A humanoid robot for receptions needs a soft face that moves with its expression and springs back. From the midpoint between the eye centres, 28 mm eyeballs sit 35 mm to each side under lids of 15.4 mm outer radius; a rigid skull 124 mm wide backs the face, its jaw hinged 33 mm back and 46 mm down and opening 12°, and six 2.2 mm screws hold the rim from the sides, 40 mm back, 18 mm down and 14 and 44 mm up. The mouth lies 67 mm down, a helmet covers the screws and whatever lies more than 70 mm up, seventeen 0.6 mm cords bonded behind pull up to 27 N each, and fifty are made a year.

The skin must stretch with the cords and jaw and return by itself, so it is silicone, about 3 mm thick over most of the face. A plain back wouldn't hold the cords: 27 N on the end of a 0.6 mm cord is about 95 N/mm², and silicone tears at 10 or less. So a 10 mm disc of polyester mesh is moulded into the back at each cord, for the cord to be tied to; that brings the pull down to 0.34 N/mm². The skin is pressed in a two-part mould that opens straight forward, with the discs tacked to its core with a dab of silicone. Fifty a year, each with fine lips and lids to reproduce, justify that one tool.

The screw seats would normally need side cores. Here the grooves outside that sink the heads are open to the rear edge, so they leave the mould with the rest. They leave 1.5 to 2.3 mm of silicone clamped. The screws' own 2.4 mm holes are punched after moulding. Slots open to the rear would save the punching, but they wouldn't hold the rim: the opening jaw draws the skin forward, off the screws, and only friction under the heads would resist. Each closed hole has almost 5 mm of silicone behind it.

Round the eyes the skin is thicker and hollowed to a 15.8 mm radius, which follows the lids with 0.4 mm of play and hides the gap behind. The eye openings are almond-shaped, about 29 mm wide. The mouth is a slit 47 mm long. The top runs about 14 mm under the helmet, so the edge doesn't show.

CAD program (CadQuery, mm):

```python
"""Face skin. It looks toward -y, with z up; the midpoint between the eye centres is at (0, -65, 1550)."""

import math
import cadquery as cq

FACE_BACK = -20
SKIN = 3
EYE = (35, -65, 1550)
EYE_R = 14
MOUTH_Z = 1483
FACE_ROWS = [(1444, 17, -70), (1447, 26, -80), (1453, 34, -87), (1463, 43, -90), (1477, 52, -90), (1493, 59, -91), (1516, 64, -91), (1547, 65, -90), (1572, 65, -91), (1598, 63, -90),
             (1618, 57, -84), (1634, 45, -73)]
JAW_LINE, SKIN_SCREWS = [(-54, 1430), (-44, 1456), (-18, 1494)], (1532, 1564, 1594)
NOSE_ROWS = [(1496, 0, 9), (1500, 1.5, 9), (1504, 8, 9.5), (1509, 15, 10), (1515, 17, 10), (1526, 12, 9.5), (1540, 5.5, 9), (1553, 1.5, 10), (1570, 0, 12)]  # z, height, half width
FACE_HOLLOWS = [(30, 1553, 19, 15, -4), (36, 1520, 22, 20, 4.5)]
FACE_FEATURES = [(12, 1507, 4.6, 5.5, 5.5), (7, 1502.5, 3, 1.8, -2.5), (27, 1570, 9, 3.2, 1), (42, 1571.5, 10, 2.6, 1), (36, 1559.5, 12, 1.6, -0.8), (36, 1541, 11, 2.6, 0.8),
                 (5, 1487.5, 6, 3.4, 3.4), (13, 1485.5, 8, 2.8, 2.4), (0, 1478, 15, 4.2, 6), (0, 1483, 24, 1.6, -2.4), (26, 1483, 4, 4, -1.8),
                 (0, 1469, 16, 4, -1.2), (0, 1457, 16, 9, 2.5), (0, 1494, 3, 4, -1), (0, 1488, 24, 14, 2.5)]
Y = cq.Vector(0, 1, 0)


def both(points):
    """The points and their mirror images across x = 0."""
    return [(s * p[0], *p[1:]) for p in points for s in ((1, -1) if p[0] else (1,))]


def smooth(rows, z):
    """The row at z, on curves that pass through the given rows and never overshoot them."""
    k = min(max(sum(r[0] <= z for r in rows) - 1, 0), len(rows) - 2)
    rates = [[(v - u) / (b[0] - a[0]) for u, v in zip(a, b)] for a, b in zip(rows, rows[1:])]
    slopes = [rates[0], *([2 * p * q / (p + q) if p * q > 0 else 0 for p, q in zip(a, b)] for a, b in zip(rates, rates[1:])), rates[-1]]
    h = rows[k + 1][0] - rows[k][0]
    t = (z - rows[k][0]) / h
    return [(1 + 2 * t) * (1 - t) ** 2 * a + t * (1 - t) ** 2 * h * p + t * t * (3 - 2 * t) * b + t * t * (t - 1) * h * q for a, b, p, q in zip(rows[k], rows[k + 1], slopes[k], slopes[k + 1])]


def swelling(x, z, features):
    return sum(h * math.exp(-(((x - at) / w) ** 2) - ((z - level) / t) ** 2) for u, level, w, t, h in features for at in {u, -u})


def face_half(z, depth=0.0):
    return smooth(FACE_ROWS, z - depth * max(1470 - z, 0) / (1470 - FACE_ROWS[0][0]))[1:]


def face_y(x, z, depth=0.0):
    """The face's surface, or the smooth one that lies depth under it."""
    half, front = face_half(z, depth)
    u = min(abs(x) / (half - depth), 1)
    power = 2.2 + 0.5 * min((z - FACE_ROWS[0][0]) / 90, 1)
    lift = swelling(x, z, FACE_HOLLOWS)
    if depth:
        return FACE_BACK + (front + depth - lift - FACE_BACK) * (1 - u**power) ** (1 / power)
    _, height, width = smooth(NOSE_ROWS, min(max(z, NOSE_ROWS[0][0]), NOSE_ROWS[-1][0]))
    y = FACE_BACK + (front - lift - FACE_BACK) * (1 - u**power) ** (1 / power)
    across, up, lid = abs(x) - EYE[0], z - EYE[2], EYE_R + 4
    y += (EYE[1] - lid + (across**2 + up**2) / (2 * lid) - y) * math.exp(-(((across / 18) ** 2 + (up / 11) ** 2) ** 1.5))  # the lids wrap the eyeballs
    return y - height * math.exp(-abs(x / width) ** 2.2) - swelling(x, z, FACE_FEATURES)


def face_solid(depth=0.0, past=0.0):
    """All that lies behind the face, or behind the surface depth under it; past: how far it runs out at the back and the top."""
    low, top = FACE_ROWS[0][0] + depth, FACE_ROWS[-1][0]
    rows, across = (24, 10) if depth else (84, 26)
    wires = []
    for k in range(rows + 1):
        t = k / rows
        z = low + (top - low) * (t - 0.075 * math.sin(math.pi * t) * (1 - t) * 4)
        half = face_half(z, depth)[0] - depth
        xs = [half * math.sin(math.pi / 2 * (0.55 * u + 0.45 * u**3 + 0.25 * u * u * u * (1 - u * u) * 2)) for u in (i / across for i in range(-across, across + 1))]
        points = [cq.Vector(x, face_y(x, z, depth), z + past * (k == rows)) for x in xs]
        ends = [points[-1], points[-1] + Y * (1 + past), points[0] + Y * (1 + past), points[0]]
        front = cq.Edge.makeSpline(points, parameters=list(range(len(points))))
        wires.append(cq.Wire.assembleEdges([front, *(cq.Edge.makeLine(a, b) for a, b in zip(ends, ends[1:]))]))
    return cq.Workplane(obj=cq.Solid.makeLoft(wires))


def face_openings():
    """The eyes' openings and the lips' slit, as prisms along y."""
    x, _, z = EYE
    eyes = (
        cq.Workplane("XZ", origin=(0, -60, 0))
        .moveTo(x - 14.5, z - 2)
        .threePointArc((x, z + 6), (x + 14.5, z + 1))
        .threePointArc((x, z - 5.5), (x - 14.5, z - 2))
        .close()
        .extrude(70)
        .edges("|Y")
        .fillet(0.8)
        .mirror("YZ", union=True)
    )
    lips = cq.Workplane("XZ", origin=(0, -60, MOUTH_Z)).slot2D(47, 1).extrude(70)
    return eyes.union(lips)


def eye_patch():
    """Where the skin is thick, round an eye."""
    x, y, z = EYE
    outer, inner = 18, 15
    x1 = 0.74 * x
    nu = -(outer - inner) / (x - x1)
    nv = math.sqrt(1 - nu**2)
    return (
        cq.Workplane("XZ", origin=(0, y - 9.6, z))
        .moveTo(x1 + inner * nu, -inner * nv)
        .lineTo(x + outer * nu, -outer * nv)
        .threePointArc((x + outer, 0), (x + outer * nu, outer * nv))
        .lineTo(x1 + inner * nu, inner * nv)
        .threePointArc((x1 - inner, 0), (x1 + inner * nu, -inner * nv))
        .close()
        .extrude(30.4)
    )


def face_room():
    """What the skin leaves free behind it."""
    patch = eye_patch()
    room = face_solid(SKIN, 1).cut(patch).cut(patch.mirror("YZ"))
    for centre in both([EYE]):
        room = room.union(cq.Workplane(origin=centre).sphere(EYE_R + 1.8))
    return room


def skin_screws():
    """They clamp the skin's rim to the skull, under the helmet."""
    return [(round(face_half(z)[0]) - 1, FACE_BACK - 5, z) for z in SKIN_SCREWS]


def under_jaw_line():
    return cq.Workplane("YZ").polyline([*JAW_LINE, (0, JAW_LINE[-1][1]), (0, 1430)]).close().extrude(80, both=True)


skin = face_solid()
skin = skin.cut(face_room())  # a 10 mm disc of mesh is moulded into this back at each cord
# The cords' x and z: (0, 1493), (±13, 1493), (±27, 1493), (±10, 1474), (±27, 1474), (±14, 1522), (±38, 1521), (±16, 1573), (±42, 1575)
skin = skin.cut(face_openings())
skin = skin.cut(under_jaw_line())
for x, y, z in both(skin_screws()):
    # the head's groove, open to the rear for the mould
    skin = skin.cut(cq.Workplane("YZ", origin=(x, y / 2, z)).slot2D(5.2 - y, 5.2).extrude(x))
    # the screw's hole, punched after moulding; it starts just over the groove's floor, clear of the curved outside
    skin = skin.cut(cq.Workplane("YZ", origin=(0.95 * x, y, z)).circle(1.2).extrude(3.5, both=True))

result = skin
```
